A robot's wrist swings on one crossed roller bearing in the forearm's side. This part keeps the bearing in and the grease from getting out. Heights count outward from the bearing's face.

- Bearing: 70 × 86 × 8; its outer ring has to be clamped, and the inner parts turn.
- Forearm: a bore 106 mm across round the bearing, with its floor at -0.2 mm and its rim at 6 mm. The floor has eight M3 threads on a 95 mm circle.
- Lip seal 75 × 83 × 4, running on a 75 mm hub.
- The wrist head turns 1 mm beyond the forearm's rim.
- Load: about 160 N along the axis and 25 N m of tilting.
- Spatter and splashing water outside. The yearly need is 300.

One turned ring of C45 does both jobs. It is 6 mm thick and ends flush with the forearm's rim, so the wrist head passes freely.

The bearing stands 0.2 mm above the floor that carries the threads. The ring therefore lands on the outer ring first, and its screws squeeze the bearing instead of closing on the forearm. An inner lip of 80 mm presses on the outer ring and stays clear of everything that turns. The same lip is the shoulder for the seal, which sits in an 83 mm bore, 4.5 mm deep.

Tilting adds about 4 × 25 / (8 × 0.095) = 132 N to the most loaded M3 screw, which is little. Eight screws are there to press evenly on a thin bearing ring. Their heads are sunk 3.5 mm, below the face. The outside has 0.14 mm of play in its bore, because the ring centres no gear. The lip seal does not close this way round the ring: flange sealant, laid on the forearm's floor clear of the bearing, fills the 0.2 mm gap and keeps grease in and water out.

The model, in build123d:

```python
"""Seal ring. Its z runs inward, against the brief's heights: the forearm's rim is at z = 54, the bearing's face at z = 60."""

import math
from typing import NamedTuple
from build123d import *

FIT = 0.04  # comes off a spigot in its H7 bore
MILLED = 0.1  # more play where a milled spigot or bore centres no gear
NIP = 0.2  # left open under a retainer, so that its screws squeeze the bearing ring
MIDDLE = (0, 0)
PITCH = {3: 0.5, 4: 0.7, 5: 0.8, 6: 1, 8: 1.25, 10: 1.5, 12: 1.75, 14: 1.5, 16: 2, 20: 1.5, 36: 1.5}  # M14, M20 and M36 are fine threads
TAP_DRILL = {3: 2.5, 4: 3.3, 5: 4.2, 6: 5, 8: 6.8, 10: 8.5, 12: 10.2, 14: 12.5, 16: 14, 20: 18.5, 36: 34.5}
CLEARANCE = {3: 3.4, 4: 4.5, 5: 5.5, 6: 6.6, 8: 9, 10: 11, 12: 13.5, 16: 18}
COUNTERBORE = {3: 6.5, 4: 8, 5: 10, 6: 11, 8: 15, 10: 18, 12: 20, 16: 33}
BUSH = {4: (5.5, 8, 1.5, 12), 6: (8, 18, 2, 8), 8: (10, 16, 2, 9)}  # insulating bush: hole, counterbore, collar, shank length


def sign(axis):
    return -1 if axis[0] == "-" else 1


def opposite(axis):
    return ("+" if sign(axis) < 0 else "-") + axis[-1]


def spot(axis, level, at=MIDDLE):
    u, v = at[:2]
    return Vector({"x": (level, u, v), "y": (u, level, v), "z": (u, v, level)}[axis[-1]])


def way(axis):
    return spot(axis, sign(axis))


def seat(axis, level=0, at=MIDDLE, spin=0):
    """The place of a piece whose own z points along the axis."""
    return Plane(spot(axis, level, at), spot(axis, 0, (1, 0)), way(axis)).location * Rot(0, 0, spin)


def polar(radius, angle, centre=MIDDLE):
    return (centre[0] + radius * math.cos(math.radians(angle)), centre[1] + radius * math.sin(math.radians(angle)))


def heading(a, b):
    return math.degrees(math.atan2(b[1] - a[1], b[0] - a[0]))


def ring(d, count, first=0, centre=MIDDLE):
    return [polar(d / 2, first + 360 * k / count, centre) for k in range(count)]


def rect(u0, u1, v0, v1):
    return [(u0, v0), (u1, v0), (u1, v1), (u0, v1)]


def corners(points, radius=0):
    """Each corner as its point, or as start, middle and end of its arc. A third number is that corner's own radius."""
    found = []
    for before, p, after in zip([points[-1], *points], points, [*points[1:], points[0]]):
        r = p[2] if len(p) > 2 else radius
        back, on = heading(p, before), heading(p, after)
        half = ((on - back + 180) % 360 - 180) / 2
        leg, deep = r / math.tan(math.radians(abs(half))), r / math.sin(math.radians(abs(half))) - r
        found.append([polar(leg, back, p), polar(deep, back + half, p), polar(leg, on, p)] if r else [p[:2]])
    return found


def outline(axis, level, points, radius=0):
    """A sketch across the axis: a polygon with rounded corners."""
    bends = [[spot(axis, level, p) for p in corner] for corner in corners(points, radius)]
    edges = []
    for corner, following in zip(bends, [*bends[1:], bends[0]]):
        if len(corner) == 3:
            edges.append(Edge.make_three_point_arc(*corner))
        if (following[0] - corner[-1]).length > 1e-6:
            edges.append(Edge.make_line(corner[-1], following[0]))
    return Face(Wire(edges))


def prism(axis, start, end, points, radius=0, mode=Mode.ADD):
    extrude(outline(axis, min(start, end), points, radius), abs(end - start), dir=spot(axis, 1), mode=mode)


def revolved(axis, section, at=MIDDLE, radius=0, mode=Mode.ADD):
    """Section: (radius, level) points."""
    along = "+" + axis[-1]
    revolve(seat(along, 0, at) * outline("y", 0, section, radius), Axis(spot(along, 0, at), way(along)), mode=mode)


def rod(axis, start, end, d, at=MIDDLE):
    return Solid.make_cylinder(d / 2, abs(end - start), Plane(seat("+" + axis[-1], min(start, end), at)))


class Cut(NamedTuple):
    """A machined feature. The tool comes from the side that axis names, and cuts from level top to level floor.

    face, pocket, slot (a fit): at is an outline, d its corner radius. bore (a fit), recess, back (a face cut from behind, through a bore),
    sink, drill, ream, tap (blind), thread (through): at lists centres, d is the diameter, cored that of the hole already there.
    spigot: all between the diameters d and cored goes.
    """
    kind: str
    axis: str
    top: float
    floor: float
    at: list
    d: float = 8
    cored: float = 0
    lead: float = 0

    def solids(self):
        down = -sign(self.axis)
        if self.kind in ("face", "pocket", "slot"):
            return [Solid.extrude(outline(self.axis, self.floor, self.at, self.d), spot(self.axis, self.top - self.floor))]
        if self.kind == "spigot":
            return [rod(self.axis, self.top, self.floor, self.cored, p) - rod(self.axis, self.top, self.floor, self.d, p) for p in self.at]
        found = [rod(self.axis, self.top, self.floor, self.d, p) for p in self.at]
        if self.kind == "tap":
            found += [rod(self.axis, self.floor, self.floor + down * 2 * PITCH[self.d], TAP_DRILL[self.d], p) for p in self.at]
        if self.lead:
            found += [Solid.make_cone(self.d / 2 + self.lead, self.d / 2 - 0.5, self.lead + 0.5, Plane(seat(opposite(self.axis), self.top, p))) for p in self.at]
        return found


def machine(cuts):
    for cut in cuts:
        add(cut.solids(), mode=Mode.SUBTRACT, clean=False)


class Bolts(NamedTuple):
    """A set of screws. Their heads look along axis and bear at level head; the threads in the other piece begin at level joint."""
    d: int
    length: int
    axis: str
    head: float
    joint: float
    at: list
    standard: str = "ISO4762"

    def clear(self, top=None, floor=None):
        return Cut("drill", self.axis, self.head if top is None else top, self.joint if floor is None else floor, self.at, CLEARANCE[self.d])

    def clear_from_behind(self):
        return Cut("drill", opposite(self.axis), self.joint, self.head, self.at, CLEARANCE[self.d])

    def sunk(self, top):
        return Cut("sink", self.axis, top, self.head, self.at, COUNTERBORE[self.d])

    def washered(self, top):
        """The counterbore for screws with washers under their heads."""
        _, across, thick = WASHER[self.d]
        return Cut("sink", self.axis, top, self.head - sign(self.axis) * thick, self.at, across + 0.5)

    def bushed(self, top, floor):
        """The counterbore and the hole for screws that insulating bushes keep off the metal."""
        hole, counterbore, collar, _ = BUSH[self.d]
        under = self.head - sign(self.axis) * collar
        return [Cut("sink", self.axis, top, under, self.at, counterbore), Cut("drill", self.axis, top, floor, self.at, hole)]

    def tapped(self):
        return Cut("tap", self.axis, self.joint, self.head - sign(self.axis) * (self.length + 2 * PITCH[self.d]), self.at, self.d)

    def tapped_through(self, floor):
        return Cut("thread", self.axis, self.joint, floor, self.at, self.d)

    def places(self):
        return [seat(self.axis, self.head, p) for p in self.at]

    def along(self, axis, level=0, centre=MIDDLE):
        """The same screws, given about z, as the link sees them when their piece stands at seat(axis, level, centre)."""
        hand = 1 if axis in ("+x", "-y", "+z") else -1
        return self._replace(axis=axis if self.axis == "+z" else opposite(axis), head=level + sign(axis) * self.head, joint=level + sign(axis) * self.joint,
                             at=[(centre[0] + u, centre[1] + hand * v) for u, v in self.at])


class Turned(NamedTuple):
    """A lathe piece about z. Steps: (diameter, from, to), or (diameter, from, to, end diameter) for a taper."""
    outside: list
    inside: list = ()
    chamfer: float = 0.5
    bell: float = 0  # radius of the bore's first mouth

    def side(self, steps, outward):
        """The (radius, z) points of the outside (1) or the inside (-1), with every free corner chamfered."""
        points = []
        for k, (d, start, end, *taper) in enumerate(steps):
            r0, r1 = d / 2, (taper[0] if taper else d) / 2
            before = (*steps[k - 1], steps[k - 1][0])[3] / 2 if k else r0 - 9 * outward * (start == self.start)
            after = steps[k + 1][0] / 2 if k + 1 < len(steps) else r1 - 9 * outward * (end == self.end)
            c0, c1 = (0 if taper or rise * outward < 2.4 * self.chamfer else self.chamfer for rise in (r0 - before, r1 - after))
            if self.bell and outward < 0 and not k:
                c0 = self.bell
            points += [(r0 - outward * c0, start), (r0, start + c0), (r1, end - c1), (r1 - outward * c1, end)]
        return [p for k, p in enumerate(points) if not k or math.dist(p, points[k - 1]) > 1e-6]

    def section(self):
        bore = self.side(self.inside, -1)
        if self.bell:
            bore[:2] = [(bore[1][0], self.start, self.bell)]
        closed_start = [] if bore and bore[0][1] == self.start else [(0, self.start), *[(0, z) for _, z in bore[:1]]]
        closed_end = [] if bore and bore[-1][1] == self.end else [*[(0, z) for _, z in bore[-1:]], (0, self.end)]
        return self.side(self.outside, 1) + (closed_start + bore + closed_end)[::-1]

    @property
    def start(self):
        return self.outside[0][1]

    @property
    def end(self):
        return self.outside[-1][2]


def tooth_angle(module, teeth, radius, shift, backlash):
    """Half the angle that a 20 degree involute tooth takes up at a radius, in radians."""
    pressure, pitch_r = math.radians(20), module * teeth / 2
    roll = math.acos(min(pitch_r * math.cos(pressure) / radius, 1))
    thick = module * (math.pi / 2 + 2 * shift * math.tan(pressure)) - backlash
    return thick / 2 / pitch_r + math.tan(pressure) - pressure - math.tan(roll) + roll


def hob(gear):
    root, top, step = gear.tip / 2 - 2.25 * gear.module, gear.tip / 2, 360 / gear.teeth
    foot = max(root + 0.3 * gear.module, gear.radius * math.cos(math.radians(20)))
    flank = [(r, math.degrees(tooth_angle(gear.module, gear.teeth, r, gear.shift, gear.backlash))) for r in (foot, (foot + top) / 2, top)]
    flank.insert(0, (root, step / 2 - (0.54 + 1.4 / gear.teeth) * (step / 2 - flank[0][1])))
    edges = []
    for k in range(gear.teeth):
        up, down, on = ([spot("z", gear.start, polar(r, (k + n) * step + side * angle)) for r, angle in flank] for n, side in ((0, -1), (0, 1), (1, -1)))
        edges += [Edge.make_line(*up[:2]), Edge.make_three_point_arc(*up[1:]), Edge.make_line(up[3], down[3]),
                  Edge.make_three_point_arc(*down[:0:-1]), Edge.make_line(down[1], down[0]), Edge.make_line(down[0], on[0])]
    rim = Face(Wire.make_circle(top + 1, Plane.XY.offset(gear.start)), [Wire(edges)])
    extrude(rim, gear.end - gear.start, dir=(0, 0, 1), mode=Mode.SUBTRACT, clean=False)


WASHER = {6: (6.4, 12, 1.6), 8: (8.4, 16, 1.6), 10: (10.5, 20, 2), 12: (13, 24, 2.5), 16: (17, 30, 3)}  # ISO 7089
NOSE_INNER = -54
J5_BEARING_Z = 60
SEAL_RING = Turned([(106 - FIT - MILLED, -NOSE_INNER, J5_BEARING_Z)], [(83, -NOSE_INNER, 58.5), (80, 58.5, J5_BEARING_Z)], 0.3)
SEAL_RING_BOLTS = Bolts(3, 10, "-z", 57.5, J5_BEARING_Z + NIP, ring(95, 8, 22.5))
SEAL_RING_CUTS = [SEAL_RING_BOLTS.sunk(SEAL_RING.start), SEAL_RING_BOLTS.clear()]
shape = SEAL_RING
cuts = SEAL_RING_CUTS
gear = None
keyway = None

with BuildPart() as piece:
    revolved("z", shape.section())
    if keyway:
        prism("z", shape.start, keyway.end or shape.end, rect(0, keyway.reach, -keyway.width / 2, keyway.width / 2), mode=Mode.SUBTRACT)
    machine(cuts)
    if gear:
        hob(gear)

result = piece.part
```
